The rotating drum of a welding robot has an opening in its top, through which a technician changes a battery and greases a gear. It needs a lid.

- The opening is 62 mm long and 90 mm wide. Round it lies a flat cast seat: 12 mm wide in front, 14 mm behind and 21 mm on each side.
- The seat has two M4 threads at opposite corners. Measured from the opening's front edge and its centre line, they lie at 4 mm back and 56 mm to the left, and at 60 mm back and 56 mm to the right.
- It must keep out spatter and dropped tools, and come off alone, with no wires or parts attached.
- Bare hands handle it. 300 a year.

A flat plate does this job. I cut it by laser from 2 mm DC01, which spatter does not burn through and which stays flat on two screws.

It is 88 × 132 mm and covers the whole seat, so no ledge is left to collect grinding dust. The corners have a 4 mm radius. Two 4.5 mm holes match the M4 threads at opposite corners, which hold the plate down on both sides of the opening with the fewest screws to lose.

Nothing else is fixed to it, so it lifts straight off. It is tumbled to take the sharp laser edge away, then painted. There is no gasket: the lid stops spatter and tools, but fine dust can still creep under it.

The model, in build123d:

```python
"""Hatch. x runs back from the drum's axis, with the opening's front edge at x = 98, and y runs to the right from its centre line.
The plate is drawn with its underside on z = 0; HATCH_Z is the seat's height on the robot."""

import math
from collections import namedtuple
from build123d import *

Z = Vector(0, 0, 1)
Tapped = namedtuple("Tapped", "at up d depth")
SHEET = 2
HATCH_X, HATCH_HALF, HATCH_Z = (86, 174), 66, 231
HATCH_TAPS = Tapped([(102, -56, HATCH_Z), (158, 56, HATCH_Z)], Z, 4, 8)


def outline(*corners):
    """A face round circles (x, y, r), anticlockwise, joined by tangents. r = 0 is a sharp corner, r < 0 a hollow."""
    runs = []
    for (x0, y0, r0), (x1, y1, r1) in zip(corners, corners[1:] + corners[:1]):
        angle = math.atan2(y1 - y0, x1 - x0) - math.acos((r0 - r1) / math.hypot(x1 - x0, y1 - y0))
        normal = Vector(math.cos(angle), math.sin(angle))
        runs.append((Vector(x0, y0) + normal * r0, Vector(x1, y1) + normal * r1))
    edges = []
    for (a, b), (c, _) in zip(runs, runs[1:] + runs[:1]):
        edges.append(Edge.make_line(a, b))
        if (c - b).length > 1e-6:
            edges.append(Edge.make_tangent_arc(b, b - a, c))
    return Face(Wire(edges))


def panel(x0, x1, y0, y1, r=0):
    return outline((x0 + r, y0 + r, r), (x1 - r, y0 + r, r), (x1 - r, y1 - r, r), (x0 + r, y1 - r, r))


with BuildPart() as hatch:
    with BuildSketch():
        add(panel(*HATCH_X, -HATCH_HALF, HATCH_HALF, 4))
        with Locations([(x, y) for x, y, _ in HATCH_TAPS.at]):
            Circle(2.25, mode=Mode.SUBTRACT)
    extrude(amount=SHEET)

result = hatch.part
```
